- Carries a robot's wrist and the wrist's two motors. Datum: wrist centre; x back along the roll axis, y along the bend axis, z up.
- Roll drive: output face at x = 435, spigot 97, twelve M5 threads and a 4 mm dowel on a 72 circle. Cables arrive through its centre, in a plastic sleeve pressed into this part: hub 47, flange 50 × 1.8.
- Wrist: 96 wide, sweeps back to x = 90.
- Bend bearings, one a side: body 86, flange 107 seated at y = ±58, eight M5 on a 96 circle.
- Motors: 60 square, 112 long, lying across at x = 180 and 260, facing opposite ways. Their plates, 72 × 98, sit at y = ±64, with belts outside.
- Belt covers: seven M4 screws each; round tails of radius 70 end at x = 400.
- Socket plate on top: 90 × 108, at x = 191.
- Zero-mark plates, 20 × 12, two M3 screws 12 apart: one beside the roll face at −y, one on top of the fork's +y side at x = 14.
- At the roll face: 130 N m bending at rest, 98 N m peak torque.
- Wet grit, IP65. 300 yearly.

Every kilogram here hangs far out on the robot, and the part must be a closed box with many openings. A cored A356 sand casting does both, with 8 mm walls and 12 mm behind the roll face.

The fork's inner faces stand at y = ±50, 2 mm clear of the wrist, and its root at x = 97, 7 mm behind the sweep. Each prong is 14 mm thick, with the bearing's flange sunk 6 mm into it.

Both sides are milled flat at ±64 for motor plates and covers. The motors slide in through windows of 86 × 66 mm. The screws at the roll face can only be reached from the front, so the fork's root has an 84 mm hole. The screw heads span 72 + 8.5 = 80.5 mm, and before the wrist and the motors go in a long key passes straight to each. A push-in rubber plug then closes the hole against the grit; its head stands 2 mm proud, 5 mm clear of the sweep.

The beam is 130 mm high and flares to a 172 mm round cuff. Side cores form the recesses for the covers' tails. A raised pad on top takes the socket plate.

The model, in FreeCAD:

```python
"""Forearm."""

import math
import FreeCAD as App
import Part
from FreeCAD import Vector

FORE_LENGTH = 635
PITCH = {3: 0.5, 4: 0.7, 5: 0.8, 6: 1, 8: 1.25, 10: 1.5, 12: 1.75, 16: 2}
TAP_DRILL = {3: 2.5, 4: 3.3, 5: 4.2, 6: 5, 8: 6.8, 10: 8.5, 12: 10.2, 16: 14}
CLEAR = {3: 3.4, 4: 4.5, 5: 5.5, 6: 6.6, 8: 9, 10: 11}
LEAD = 0.5
WRIST_PIN = (4, 12)
GASKET_GAP = 0.8

WAVE4 = dict(face=97, face_pcd=72, face_screw=5, face_count=12)  # size 32, for the 580 N m of tilt that its bearing takes
WAVE5 = dict(od=107, pcd=96, screw=5, count=8, body=86, flange=(22, 31))  # flange: its two faces, behind the output face
BARREL_R = 86
J4_FACE = -200
FORE_R, FORE_SIDE, FORK, FORK_ROOT, CUFF_END, FORE_WALL, CUFF_WALL = 65, 64, 50, 97, 438, 8, 12
FORE_FLAT, BEVEL, BEVEL_R = 62, 25, (20, 10)  # the beam's section: half its flat top; the angle of the covers' bevel, and the rounds at its foot and crest
FLARE_X, FLARE = (318, CUFF_END), (0, 0.01, 0.08, 0.22, 0.39, 0.57, 0.77, 0.94, 1)  # at even steps, how far the beam's section has become the cuff's circle
COVER_H = 31
COVER_END = 400
TAIL_R = 70
COVER_SCREW_R, COVER_SCREW_X = 59, (14, 154, 294)
PAD_X, PAD_W, PAD_TOP, TOP_X, TOP_PLATE, TOP_SCREWS = (143, 263), 112, 69, 191, (90, 108), (36, 47)
J5_BELT = 260
J6_BELT = 180
MOTOR_WINDOW = (86, 66)
WRIST_SLOTS = (24, 41)
ROOT_HOLE = 84
CUFF_BORE = 47
BACK_FACE_D = 82
J5_FACE = 36
J5_MARK_X = 14
ZERO_PLATE = (20, 12)
ZERO_PITCH = 12
X, Y, Z = Vector(1, 0, 0), Vector(0, 1, 0), Vector(0, 0, 1)


def polar(r, angle):
    return r * math.cos(math.radians(angle)), r * math.sin(math.radians(angle))


def slope(angle):
    return math.tan(math.radians(angle))


def facing(origin, out, x=None):
    """A placement at origin whose z looks along out."""
    x = x or (Y if abs(out.x) > 0.9 else X)
    return App.Placement(origin, App.Rotation(x, out.cross(x), out, "ZXY"))


def shifted(plane, x=0, y=0, z=0):
    """The placement moved along its own axes."""
    return plane * App.Placement(Vector(x, y, z), App.Rotation())


def around(plane, d, angles, z=0):
    """Points on a circle; angles is a list, or a count of even steps that start at half a step."""
    angles = [(k + 0.5) * 360 / angles for k in range(angles)] if isinstance(angles, int) else angles
    return [plane.multVec(Vector(*polar(d / 2, a), z)) for a in angles]


def corners(plane, u, v, z=0):
    return [plane.multVec(Vector(i * u, j * v, z)) for i, j in ((1, 1), (-1, 1), (-1, -1), (1, -1))]


def spun(profile, plane):
    """The solid of a closed profile of (diameter, z) about the plane's axis."""
    points = [Vector(d / 2, 0, z) for d, z in profile]
    face = Part.Face(Part.makePolygon(points + points[:1]))
    return face.revolve(Vector(0, 0, 0), Z, 360).transformed(plane.toMatrix())


def rod(d, z0, z1, plane):
    return Part.makeCylinder(d / 2, z1 - z0, plane.multVec(Z * z0), plane.Rotation.multVec(Z))


def block(x, y, z):
    return Part.makeBox(x[1] - x[0], y[1] - y[0], z[1] - z[0], Vector(x[0], y[0], z[0]))


def both(width):
    return -width / 2, width / 2


def rounded(w, h, r):
    """The outline of a rectangle with round corners, centred on the origin."""
    u, v = w / 2 - r, h / 2 - r
    centres = [Vector(u, v, 0), Vector(-u, v, 0), Vector(-u, -v, 0), Vector(u, -v, 0)]
    edges = []
    for k, centre in enumerate(centres):
        reach = Vector(*polar(r, 90 * (k + 1)), 0)
        edges.append(Part.makeCircle(r, centre, Z, 90 * k, 90 * (k + 1)))
        edges.append(Part.makeLine(centre + reach, centres[(k + 1) % 4] + reach))
    return Part.Wire(edges)


def prism(outline, plane, z0, z1):
    """An outline drawn in XY, placed on the plane and extruded from z0 to z1."""
    return Part.Face(outline).extrude(Z * (z1 - z0)).transformed(shifted(plane, z=z0).toMatrix())


def seat(d, depth, plane, z=0):
    """A bore into the face at z of a plane that looks out of the work, with its lead-in."""
    wide = d + 2 * LEAD
    return spun([(0, z + 1), (wide, z + 1), (wide, z), (d, z - LEAD), (d, z - depth), (0, z - depth)], plane)


def tapped(points, out, m, depth, through=False):
    """Cutters that start at points and run against out; a blind one ends in the point of a 140 degree drill."""
    drill, drilled = TAP_DRILL[m], depth + 3 * PITCH[m]
    end = [(0, -depth)] if through else [(drill, -depth), (drill, -drilled), (0, -drilled - drill / 2 * slope(20))]
    return [spun([(0, 0), (m, 0), (m, -depth), *end], facing(p, out)) for p in points]


def plain(points, out, d, depth):
    return [rod(d, -depth, 0, facing(p, out)) for p in points]


def clear(points, out, m, depth):
    return plain(points, out, CLEAR[m], depth)


J5_MOTOR = facing(Vector(J5_BELT, FORE_SIDE, 0), Y, X)
J6_MOTOR = facing(Vector(J6_BELT, -FORE_SIDE, 0), -Y, -X)


def output_pin(unit, plane, z=0):
    return around(plane, unit["face_pcd"], [180], z)


def zero_holes(plane):
    return tapped([plane.multVec(Vector(u, 0, 0)) for u in both(ZERO_PITCH)], plane.Rotation.multVec(Z), 3, 6.5)


TUBE_FLANGE = (50.5, 2)
CUFF = facing(X * (FORE_LENGTH + J4_FACE), X, Y)  # on the J4 output face
SIDES = [facing(Y * (way * FORE_SIDE), Y * way, X) for way in (1, -1)]
COVER_POINTS = [(-COVER_SCREW_R, 0), *((x, v) for x in COVER_SCREW_X for v in both(2 * COVER_SCREW_R))]
CUFF_MARK = facing(Vector(CUFF_END - 1 - ZERO_PLATE[1] / 2, -BARREL_R - 0.5, 0), -Y, -Z)
PRONG_MARK = facing(Vector(J5_MARK_X, (FORK + FORE_SIDE) / 2, FORE_R), Z, -X)
PRONG_SEAT = J5_FACE + WAVE5["flange"][0]
TOP = facing(Vector(TOP_X, 0, PAD_TOP), Z, X)
TOP_POINTS = corners(TOP, *TOP_SCREWS)
FORE_HOLES = {"J4": clear(around(CUFF, WAVE4["face_pcd"], WAVE4["face_count"]), X, WAVE4["face_screw"], CUFF_WALL),
              "pin": plain(output_pin(WAVE4, CUFF), X, WRIST_PIN[0], CUFF_WALL),
              "top": tapped(TOP_POINTS, Z, 4, 10), "mark": zero_holes(CUFF_MARK), "prong mark": zero_holes(PRONG_MARK)}
for name, side, motor in zip(("far", "near"), SIDES, (J5_MOTOR, J6_MOTOR)):
    out = side.Rotation.multVec(Z)
    FORE_HOLES[f"cover {name}"] = tapped([side.multVec(Vector(x, v, 0)) for x, v in COVER_POINTS], out, 4, 10)
    FORE_HOLES[f"prong {name}"] = tapped(around(side, WAVE5["pcd"], WAVE5["count"], PRONG_SEAT - FORE_SIDE), out, WAVE5["screw"], PRONG_SEAT - FORK, True)
    FORE_HOLES[f"plate {name}"] = tapped(corners(motor, *WRIST_SLOTS), out, 4, FORE_WALL, True)


def cover_plan(wall=0):
    """The outline of the recess which a side cover lies in, round at both ends, grown by a wall."""
    r, end = TAIL_R + wall, COVER_END - TAIL_R
    return Part.Wire([Part.makeCircle(r, Vector(end, 0, 0), Z, -90, 90),
                      Part.makeLine(Vector(end, r, 0), Vector(0, r, 0)),
                      Part.makeCircle(r, Vector(0, 0, 0), Z, 90, 270),
                      Part.makeLine(Vector(0, -r, 0), Vector(end, -r, 0))])


def beam_quarter():
    """A quarter of the section over beam and covers as (length, turn): top, round, bevel, round, side."""
    (foot, crest), (cos, sin), turn = BEVEL_R, polar(1, BEVEL), math.radians(BEVEL)
    bevel = (FORE_SIDE + GASKET_GAP + COVER_H - FORE_FLAT - foot * sin - crest * (1 - sin)) / cos
    side = FORE_R - foot * (1 - cos) - bevel * sin - crest * cos
    return [(FORE_FLAT, 0), (foot * turn, turn), (bevel, 0), (crest * (math.pi / 2 - turn), math.pi / 2 - turn), (side, 0)]


def fore_section(x, share, inset):
    """The section at x: a ring of tangent arcs, whose lengths and turns have gone over by share from the beam's to the cuff's."""
    girth, heading, walk = sum(length for length, _ in beam_quarter()), 0, [Vector(0, 0, 0)]
    for length, turn in beam_quarter():
        on_cuff = math.pi / 2 * length / girth
        turn += share * (on_cuff - turn)
        length += share * (BARREL_R * on_cuff - length) - inset * turn
        for _ in range(2):  # to the arc's middle, and to its end
            chord = 2 * length / turn * math.sin(turn / 4) if turn else length / 2
            walk.append(walk[-1] + Vector(math.cos(heading + turn / 4), -math.sin(heading + turn / 4), 0) * chord)
            heading += turn / 2
    quarter = [walk[0], *walk[2:-2], walk[-1]]
    ring = [Vector(x, i * p.x, j * (p.y - walk[-1].y)) for i, j in ((1, 1), (1, -1), (-1, -1), (-1, 1)) for p in quarter[::i * j][:-1]]
    spans = [[ring[(k + n) % len(ring)] for n in range(3)] for k in range(1, len(ring), 2)]
    return Part.Wire([Part.Arc(a, b, c).toShape() if (a + c - b * 2).Length > 1e-6 else Part.makeLine(a, c) for a, b, c in spans])


def forearm_skin(inset=0):
    """Beam, side covers and flare are one smooth body, from the round nose to the cuff."""
    beam, step = Part.Face(fore_section(0, 0, inset)), (FLARE_X[1] - FLARE_X[0]) / (len(FLARE) - 1)
    lower = beam.common(block((-1, 1), both(4 * BARREL_R), (-2 * BARREL_R, 0))).Faces[0]
    nose = lower.revolve(Vector(0, 0, 0), Y, 180)
    flare = Part.makeLoft([fore_section(FLARE_X[0] + k * step, share, inset) for k, share in enumerate(FLARE)], True, False, False, 8)
    return nose.fuse(beam.extrude(X * FLARE_X[0])).fuse(flare).removeSplitter()


def cover_recess(side, wall=0):
    """What a side cover takes out of the skin, grown by a wall."""
    return prism(cover_plan(wall), side, -wall, 2 * COVER_H - wall)


def forearm_outside():
    """The skin with its pads and its fork; the mould parts on z = 0."""
    length, height = PAD_X[1] - PAD_X[0], PAD_TOP - FORE_R
    draft = height * slope(10)
    foot = rounded(length, PAD_W, 8).translated(Vector(sum(PAD_X) / 2, 0, FORE_R))
    crest = rounded(length - 2 * draft, PAD_W - 2 * draft, 8 - draft).translated(Vector(sum(PAD_X) / 2, 0, PAD_TOP))
    pad = Part.makeLoft([foot, crest], True, True)
    mark = block((CUFF_END - 14, CUFF_END), (CUFF_MARK.Base.y, 4 - BARREL_R), both(ZERO_PLATE[0] + 2))
    fork_length = 2 * FORK_ROOT + FORE_R
    middle = App.Placement(Vector(FORK_ROOT - fork_length / 2, 0, 0), App.Rotation())
    fork = prism(rounded(fork_length, 2 * FORK, 5), middle, -FORE_R - 1, FORE_R + 1)
    return forearm_skin().fuse(pad).fuse(mark).removeSplitter().cut(fork)


def motor_window(motor, length, start):
    middle = shifted(motor, x=(MOTOR_WINDOW[0] - MOTOR_WINDOW[1]) / 2)
    return prism(rounded(*MOTOR_WINDOW, 6), middle, start, start + length)


def forearm_room(reach=1):
    """The room of the wrist motors, and its openings."""
    room = forearm_skin(FORE_WALL + 0.5)
    room = room.common(block((FORK_ROOT + FORE_WALL, CUFF.Base.x - CUFF_WALL - 2), both(4 * BARREL_R), both(4 * BARREL_R)))
    for side in SIDES:
        room = room.cut(cover_recess(side, FORE_WALL))
    for side in SIDES:  # bosses of the cover's screws
        for x, v in COVER_POINTS[3:]:
            room = room.cut(rod(13, -18, 0, shifted(side, x, v)))
    for p in TOP_POINTS:  # bosses of the top plate's screws
        room = room.cut(rod(11, -17, 0, facing(p, Z)))
    for motor in (J5_MOTOR, J6_MOTOR):
        room = room.fuse(motor_window(motor, FORE_WALL + 1 + reach, -FORE_WALL - 1))
    room = room.fuse(prism(rounded(TOP_PLATE[0] - 32, TOP_PLATE[1] - 32, 8), TOP, -16, reach))
    room = room.fuse(rod(ROOT_HOLE, FORK_ROOT - reach, FORK_ROOT + FORE_WALL + 1, facing(Vector(0, 0, 0), X, Y)))
    return room.removeSplitter()


def make_forearm():
    part = forearm_outside().cut(forearm_room())
    for side in SIDES:
        part = part.cut(cover_recess(side))
        part = part.cut(rod(WAVE5["od"] + 1, PRONG_SEAT - FORE_SIDE, 0, side))
        part = part.cut(seat(WAVE5["body"], PRONG_SEAT - FORK + 1, side, PRONG_SEAT - FORE_SIDE))
    part = part.cut(seat(WAVE4["face"], CUFF_END - CUFF.Base.x, CUFF, CUFF_END - CUFF.Base.x))
    part = part.cut(rod(TUBE_FLANGE[0], -TUBE_FLANGE[1], 0, CUFF))
    part = part.cut(rod(CUFF_BORE, -CUFF_WALL, 0, CUFF))
    part = part.cut(rod(BACK_FACE_D, -CUFF_WALL - 4, -CUFF_WALL, CUFF))
    for cutters in FORE_HOLES.values():
        part = part.cut(cutters)
    return part.removeSplitter()


result = make_forearm()
Part.show(result)
```
